The stator core of an eight-pole, 6,000 rpm servo motor is a 119 mm stack of this sheet. Sizes are from the motor's axis.

- Outside: an aluminium housing with a 125 H7 bore is shrunk on hot. It must hold 66 Nm with both at 115 °C. A groove in it, 6 mm wide and reaching 64.1 mm out at 285°, sets the stack's angle.
- Inside: the rotor is 70.4 mm across.
- Winding: twelve coils, each round its own tooth, with 83 turns of 0.8 mm wire. A needle 2 mm wide lays them.
- Ends: plastic formers have 3 mm pegs on a 116 mm circle at 30°, 150°, 240° and 300°.

Iron loss at top speed limits the continuous torque. Plan for 4,000 motors a year; the number of sheets follows from your thickness.

Eight poles at 6,000 rpm give 400 Hz, so I take 0.35 mm M270-35A to limit eddy currents. That makes 340 sheets a motor and 1.36 million a year, which pays for a progressive die. The strip carries baking varnish that bonds the stack.

The bore is 72 mm, for a gap of 0.8 mm. The teeth are 10 mm wide with parallel sides, so flux density stays even along them. The 3 mm slot mouths let the needle through. At least 8 mm of iron remains behind the slots, and the 3.5 mm peg holes lie behind teeth.

The rim is 125.2 mm, +0.11/0, which gives 0.16 to 0.31 mm of interference. Heat takes about 0.13 mm of it, and the rest holds the torque. The die starts at the lower limit, since the sheet grows as it wears. A 5.5 mm tab enters the housing's groove with play and only sets the angle.

CAD program (build123d, mm):

```python
"""Stator lamination."""

from math import cos, radians, sin, tan
from build123d import *

KEY_W, KEY_REACH, KEY_R, KEY_ANGLE = 6, 64.1, 1.5, 285  # a groove along the bore clocks the stator as it goes in
SHEET_T = 0.35
STATOR_D, STATOR_BORE = 125, 72
STATOR_GRIP = 0.2  # 0.16 at the least
SLOTS, TOOTH_W, SLOT_FROM, SLOT_TO, SLOT_MOUTH, SLOT_R = 12, 10, 38.5, 54, 3, 1
HALF_PITCH = 180 / SLOTS
PEG_CIRCLE = 116
PEG_HOLE = 3.5
PEG_ANGLES = (30, 150, 240, 300)


def polar(radius, angle):
    return radius * cos(radians(angle)), radius * sin(radians(angle))


PEG_SPOTS = [polar(PEG_CIRCLE / 2, a) for a in PEG_ANGLES]


def outline(points, plane=Plane.XY):
    """A closed sketch through (u, v) or (u, v, radius) corners."""
    with BuildSketch() as sketch:
        Polygon(*[p[:2] for p in points], align=None)
        for u, v, *radius in points:
            if radius:
                fillet(sketch.vertices().sort_by_distance((u, v, 0))[0], radius[0])
    return plane * sketch.sketch


WIDENING, ACROSS = tan(radians(HALF_PITCH)), cos(radians(HALF_PITCH))


def slot_half(x, inset=0):
    """Half the width of a slot between two parallel-sided teeth."""
    return x * WIDENING - (TOOTH_W / 2 + inset) / ACROSS


def both_sides(half):
    return half + [(u, -v, *radius) for u, v, *radius in reversed(half)]


SLOT = both_sides([(STATOR_BORE / 2 - 2, SLOT_MOUTH / 2), (SLOT_FROM, SLOT_MOUTH / 2, 0.3), (SLOT_FROM, slot_half(SLOT_FROM), 0.3),
                   (SLOT_TO, slot_half(SLOT_TO), SLOT_R)])
TAB_W, TAB_REACH, TAB_R = KEY_W - 0.5, KEY_REACH - 0.4, KEY_R - 0.5

with BuildPart() as sheet:
    with BuildSketch():
        Circle((STATOR_D + STATOR_GRIP) / 2)
        with PolarLocations(STATOR_D / 2, 1, KEY_ANGLE):
            RectangleRounded(2 * TAB_REACH - STATOR_D, TAB_W, TAB_R)
        Circle(STATOR_BORE / 2, mode=Mode.SUBTRACT)
        with PolarLocations(0, SLOTS, HALF_PITCH):
            add(outline(SLOT), mode=Mode.SUBTRACT)
        with Locations(*PEG_SPOTS):
            Circle(PEG_HOLE / 2, mode=Mode.SUBTRACT)
    extrude(amount=SHEET_T)

result = sheet.part
```
